Inside each robot arm, two ABS covers, 3 thick, close round an aluminium channel. Design the rib that ties all three together, 145 below the shoulder; 120 a year.

Datum: the covers' joint plane on the arm's centre line; z away from the robot.
- Covers, outside: half breadth 75 at the joint. The outer one bulges to a flat at z 34, half breadth 54; the inner one to z −18, half breadth 64.
- Channel: 62 wide, 4 thick. Its web's face toward you is at z −11, and its sides rise to z 7, with rounded inside corners.
- Two M4 screws come through inner cover and web at x ±13 and stand 9 beyond the web.
- A light strip, 2 thick, lies under the outer cover's flat from 41 to 52 on each side.

The covers' rims are glued to each other. A visitor may push or pull the outer cover here with 100 N.

To tie covers to channel, the rib fills the arm's section like a bulkhead. It is ABS so that it cements to both covers, and is filament printed lying flat, with the whole outline in every layer.

Its rim follows the covers' insides at 0.1 mm. It laps both across their joint, and is set back a further 2 mm within 1 mm of it, so that squeezed-out glue has somewhere to go.

The middle stands on the channel's web. Two notches, 9 wide and up to z 7.5, clear the channel's sides and their rounded corners; beyond them the rib reaches down to the inner cover. The top is cut 3 deep from about 39 outward, so the light strip passes.

At 14 thick it has room for two M4 inserts in 5 mm holes, 11 deep. A 100 N push spreads over some 600 mm² of web, 0.2 MPa; a pull on the centre line puts 50 N on each insert. A pull at the cover's rim, 75 out, pries the rib about the far edge of its seat, 22.5 out, and puts at most 100 × 97.5 / 35.5 = 275 N on the nearer insert. That is 2.2 MPa of shear round its 5 mm by 8, which printed ABS bears easily.

CAD program (CadQuery, mm):

```python
"""Upper arm rib."""

import math
import cadquery as cq

WALL = 3  # formed ABS covers
BOND = 0.2  # twice the glue line at the rib's rim
BIG = 2000  # larger than any piece
INSERT_L = {3: 6, 4: 8}
SIDES = (-1, 1)  # of the arm's centre line, along x
ARM_ROWS = [(0, 80), (30, 75), (58, 56), (76, 18), (80, -40), (77, -120), (67, -205), (52, -300), (37, -375), (22, -411), (0, -423)]
RING_ROWS = [(0, 55), (22, 52), (44, 38), (59, 8), (63, -40), (59, -95), (50, -155), (37, -208), (26, -242), (15, -261), (0, -267)]
ARM_IN, ARM_SEAM, ARM_OUT = 198, 216, 250
RING_W = 9
ARM_RIB_Y = (-145, -335)
ARM_RIB_T = 14
RIB_SCREW_X = 13
HUB_FACE = ARM_IN + WALL
SPINE_T = 4
SPINE_W = 62
SPINE_H = 22


def blend(rows, count, size=lambda row: row):
    """That many rows at even steps along a smooth curve through the given ones."""
    knots = [0]
    for a, b in zip(rows, rows[1:]):
        knots.append(knots[-1] + math.dist(size(a), size(b)))
    steps = [b - a for a, b in zip(knots, knots[1:])]
    columns = []
    for values in zip(*rows):
        rates = [(b - a) / h for a, b, h in zip(values, values[1:], steps)]
        carry, bends = [0], [0]
        for k in range(1, len(steps)):
            pivot = 2 * (steps[k - 1] + steps[k]) - steps[k - 1] * carry[-1]
            carry.append(steps[k] / pivot)
            bends.append((6 * (rates[k] - rates[k - 1]) - steps[k - 1] * bends[-1]) / pivot)
        bends.append(0)
        for k in range(len(steps) - 1, 0, -1):
            bends[k] -= carry[k] * bends[k + 1]
        column = []
        for i in range(count):
            s = knots[-1] * i / (count - 1)
            k = min(sum(knot <= s for knot in knots), len(steps)) - 1
            t = (s - knots[k]) / steps[k]
            column.append((1 - t) * values[k] + t * values[k + 1] - steps[k] ** 2 * t * (1 - t) * ((2 - t) * bends[k] + (1 + t) * bends[k + 1]) / 6)
        columns.append(column)
    return list(zip(*columns))


def skin(rings, inset=0.0):
    """The solid lofted through flat rings of points, which run anticlockwise about the way they follow each other; inset moves its skin inward."""
    wires, count = [], len(rings[0])
    for j, ring in enumerate(rings):
        before, after = rings[max(j - 1, 0)], rings[min(j + 1, len(rings) - 1)]
        points = []
        for k, point in enumerate(ring):
            along = ring[(k + 1) % count] - ring[k - 1]
            points.append(point - along.cross(after[k] - before[k]).normalized() * inset)
        if j in (0, len(rings) - 1):
            up = (ring[count // 3] - ring[0]).cross(ring[2 * count // 3] - ring[0]).normalized()
            level = sum(p.dot(up) for p in points) / count
            points = [p - up * (p.dot(up) - level) for p in points]
        curve = cq.Edge.makeSpline(points, periodic=True, parameters=list(range(count + 1)))
        wires.append(cq.Wire.assembleEdges([curve]))
    return cq.Workplane(obj=cq.Solid.makeLoft(wires))


def inward(points, by):
    """An anticlockwise outline, moved inward."""
    count, moved = len(points), []
    for k, (u, v) in enumerate(points):
        a, b = points[k - 1], points[(k + 1) % count]
        step = by / math.dist(a, b)
        moved.append((u - (b[1] - a[1]) * step, v + (b[0] - a[0]) * step))
    return moved


def room(x=(-BIG, BIG), y=(-BIG, BIG), z=(-BIG, BIG)):
    """A box between limits."""
    x, y, z = sorted(x), sorted(y), sorted(z)
    return cq.Workplane("XY", origin=(x[0], y[0], z[0])).box(x[1] - x[0], y[1] - y[0], z[1] - z[0], centered=False)


def teardrop(rows, count=40):
    """An arm's outline, anticlockwise from its top; outlines with as many rows match point for point."""
    loop = [(-b, h) for b, h in rows] + rows[-2::-1]
    guide = [(-b, h) for b, h in ARM_ROWS] + ARM_ROWS[-2::-1]
    laps = [(*p, *q) for p, q in zip(loop[:-1] * 3 + loop[:1], guide[:-1] * 3 + guide[:1])]
    return [p[:2] for p in blend(laps, 6 * count + 1, lambda row: (row[2], row[3] / 2))[2 * count:4 * count]]


def pillow(rim, top, height, inset=0.0, below=8, start=8, end=84):
    """A cushion that rises from the rim at z = 0 to a flat top, on a quarter ellipse between those angles."""
    a, b = math.radians(start), math.radians(end)
    first = a - below / height
    rings = []
    for j in range(12):
        t = first + (b - first) * j / 11
        pull = (math.cos(a) - math.cos(t) if t > a else (t - a) * math.sin(a)) / (math.cos(a) - math.cos(b))
        z = height * (math.sin(t) - math.sin(a)) / (math.sin(b) - math.sin(a))
        rings.append([cq.Vector(p[0] + (q[0] - p[0]) * pull, p[1] + (q[1] - p[1]) * pull, z) for p, q in zip(rim, top)])
    return skin(rings, inset)


def arm_outer_body(inset=0.0):
    return pillow(teardrop(ARM_ROWS), inward(teardrop(RING_ROWS), -2), ARM_OUT - ARM_SEAM, inset)


def arm_inner_body(inset=0.0):
    return pillow(teardrop(ARM_ROWS), inward(teardrop(ARM_ROWS), 11), ARM_SEAM - ARM_IN, inset, below=6)


def rib_screws(y):
    return [(side * RIB_SCREW_X, y) for side in SIDES]


def arm_rib(y):
    """Origin on the shoulder's axis, in the covers' joint plane; y up the arm, z away from the robot. The rib straddles the channel (SPINE), is screwed to its web, and laps both covers across their joint."""
    gap, along = WALL + BOND / 2, (y - ARM_RIB_T / 2, y + ARM_RIB_T / 2)
    web, top = HUB_FACE + SPINE_T - ARM_SEAM, ARM_OUT - ARM_SEAM - WALL
    breadth = lambda rows: min((abs(b) for b, h in teardrop(rows, 200) if along[0] <= h <= along[1]), default=0)
    outer = arm_outer_body(gap).intersect(room(y=along, z=(1, BIG)))
    inner = arm_inner_body(gap).rotate((0, 0, 0), (0, 1, 0), 180).intersect(room(y=along, z=(-BIG, -1)))
    rib = (
        room(x=(gap + 2 - breadth(ARM_ROWS), breadth(ARM_ROWS) - gap - 2), y=along, z=(-1, 1))  # relieved for the seam's cement
        .union(outer)
        .union(inner)
        .cut(room(x=(-SPINE_W / 2, SPINE_W / 2), z=(-BIG, web)))
    )
    for side in SIDES:
        rib = rib.cut(room(x=(side * (SPINE_W / 2 - 2 * SPINE_T - 0.5), side * (SPINE_W / 2 + 0.5)), z=(-BIG, web - SPINE_T + SPINE_H + 0.5)))
        if breadth(RING_ROWS):
            rib = rib.cut(room(x=(side * (breadth(RING_ROWS) - RING_W - 2), side * BIG), z=(top - 3, BIG)))  # the light strip passes
    insert_holes = (
        cq.Workplane("XY", origin=(0, 0, web))
        .pushPoints(rib_screws(y))
        .circle((4 + 1) / 2)
        .extrude(INSERT_L[4] + 3)
    )
    return rib.cut(insert_holes)


result = arm_rib(ARM_RIB_Y[0])
```
